Each fork of our pallet truck ends square, and needs a top plate that narrows it into a nose for finding the pallet's opening.

The fork is a channel 174 mm wide with a 6.35 mm top, whose upper face is the lifting surface. Its two long upper edges are bends with an outside radius of 16.35 mm. Your plate is welded to its end and may reach 105 mm beyond. Under it stands an upright band of 4.76 mm steel, bent to follow your outline with an inside radius of 6 mm. The band's front carries an M12 sensor with a 17 mm nut, and a fitter has to get a spanner round that nut.

With 1,500 kg spread along two forks of 1,150 mm, the nose carries about 0.7 kN. Pallet boards scrape over it, and hands and shins meet it. Quantity: 400 a year.

The plate continues the fork's top, so it has the same 6.35 mm thickness. Its upper face is then flush for the pallet boards, and its underside gives the band one level to stand against. At 0.7 kN, S235 is ample.

From the fork's end it runs 27 mm at the full 174 mm width, then tapers over 78 mm to a 76 mm nose. The slope is 32° a side, which steers the fork off a block that it meets slightly out of line. Inside the band, the nose still leaves a flat about 64 mm wide for the sensor's nut and a spanner.

The four outer corners have a radius of 10.76 mm. That is the band's 6 mm inside bend plus its thickness, so plate and band end in one line with no ledge.

Where the plate meets the fork, weld fills a ledge. The fork's upper edges are rounded and the plate's are square, so without the fill each rear corner of the plate would stand up to 6.8 mm proud of the fork, where hands and shins meet it. Both steps are filled with weld and ground to a smooth slope, about 15 mm long, down to the fork's round. This is done once the band is on, as the band's upper 10 mm end in the same step. It goes on the welding drawing; the model below shows only the plate, whose rear corners stay square.

It is laser-cut, then tumbled to take the sharp edges off before welding.

The model, in build123d:

```python
"""Tip plate."""

import math
from build123d import *

T2 = 2.28
T3 = 3.04
T5 = 4.76
T6 = 6.35
BEND_R = {T2: 2.5, T3: 4, T5: 6, T6: 10}  # inside bend radius of each gauge
FORK_LENGTH = 1150
FORK_WIDTH = 174
TIP_X = -1045
NOSE_HALF = 38
NOSE_LEAD = 27


def sin(degrees):
    return math.sin(math.radians(degrees))


def tan(degrees):
    return math.tan(math.radians(degrees))


def outline(*points):
    """A face through corners (u, v), or (u, v, radius) where they are rounded."""
    ends = []
    for k, p in enumerate(points):
        here = Vector(*p[:2])
        back, on = ((Vector(*q[:2]) - here).normalized() for q in (points[k - 1], points[(k + 1) % len(points)]))
        if len(p) < 3 or not p[2]:
            ends.append([here])
            continue
        half = back.get_angle(on) / 2
        ends.append([here + back * (p[2] / tan(half)), here + (back + on).normalized() * (p[2] / sin(half) - p[2]), here + on * (p[2] / tan(half))])
    edges = []
    for this, following in zip(ends, ends[1:] + ends[:1]):
        edges += [Edge.make_three_point_arc(*this)] if len(this) == 3 else []
        edges += [Edge.make_line(this[-1], following[0])] if (this[-1] - following[0]).length > 1e-6 else []
    return upward(Face(Wire(edges)))


def upward(face):
    return face if face.normal_at().Z > 0 else -face


def about_y(*half):
    """The corners of one half, followed by those of its mirror image in v = 0."""
    return [*half, *((p[0], -p[1], *p[2:]) for p in reversed(half))]


def plate(face, plane, start, end, mode=Mode.ADD):
    """The face on Plane.XY, XZ or YZ, drawn out between two values of the third coordinate."""
    way = Vector(*(abs(v) for v in plane.z_dir))
    return extrude(Pos(way * start) * (plane * face), end - start, dir=way, mode=mode)


NOSE = [(0, FORK_WIDTH / 2), (-NOSE_LEAD, FORK_WIDTH / 2), (-FORK_LENGTH - TIP_X, NOSE_HALF)]

with BuildPart() as tip:  # its rear corners stay square: weld fills the steps down to the fork's round
    plate(outline(*about_y(NOSE[0], *((*p, BEND_R[T5] + T5) for p in NOSE[1:]))), Plane.XY, 0, T6)

result = tip.part
```
